Our robot feels low obstacles with a light loop that is pushed back when it touches something. We need the loop itself, ten a year at two per robot.

It slides in a guide. From the guide's pivot, measured along the slide, the front bores run from 81 to 61 mm ahead and the rear bores from 17 to 27 mm behind. Bores are 4.5 mm in diameter, in two lines 125 mm apart. The loop slides back 50 mm, and must stay in all four bores throughout. Up to 90 mm behind the pivot is free.

Across its front the loop carries a loose roller, 80 mm long with a 4.5 mm bore, and a 4 mm rubber ring at each end with 0.5 mm of play. Collars with set screws clamp on its legs. Springs press it forward with 4 to 10 N. It gets wet, muddy and knocked by stones, and must return to shape.

Wire suits a loop that must slide, carry a roller and survive knocks. I take 4 mm stainless spring steel 301, which resists wet mud and springs back. It leaves 0.5 mm of play in the bores.

The shape is a flat U with its legs 125 mm apart, made in two bends of 18 mm radius on the wire's centre line. The front keeps 125 - 36 = 89 mm straight, exactly the roller, two rings and their play. The rings keep the roller out of the bends. It has to be threaded on before the second bend is made.

The front bar lies 150 mm ahead of the pivot. After the 50 mm stroke the bends begin at 82 mm, 1 mm clear of the guide. The legs end 30 mm behind the pivot, 3 mm beyond the rear bores, so they are fully guided at rest. Pushed back, they reach 80 mm, inside the free 90.

CAD program (FreeCAD, mm):

```python
"""Feeler. It reaches along -Y from its guide's pivot."""

import math

import FreeCAD as App
import Part
from FreeCAD import Vector

FEELER_W = 125
FEELER_D = 4
FEELER_R = 18
FEELER_L = 150
FEELER_TAIL = 30

half = FEELER_W / 2
x = half - FEELER_R
y = -FEELER_L + FEELER_R
d = FEELER_R * math.sqrt(0.5)
path = Part.Wire([
    Part.LineSegment(Vector(half, FEELER_TAIL, 0), Vector(half, y, 0)).toShape(),
    Part.Arc(Vector(half, y, 0), Vector(x + d, y - d, 0), Vector(x, -FEELER_L, 0)).toShape(),
    Part.LineSegment(Vector(x, -FEELER_L, 0), Vector(-x, -FEELER_L, 0)).toShape(),
    Part.Arc(Vector(-x, -FEELER_L, 0), Vector(-x - d, y - d, 0), Vector(-half, y, 0)).toShape(),
    Part.LineSegment(Vector(-half, y, 0), Vector(-half, FEELER_TAIL, 0)).toShape(),
])
profile = Part.Wire([Part.makeCircle(FEELER_D / 2, Vector(half, FEELER_TAIL, 0), Vector(0, -1, 0))])
feeler = path.makePipeShell([profile], True, False)

result = feeler
Part.show(result)
```
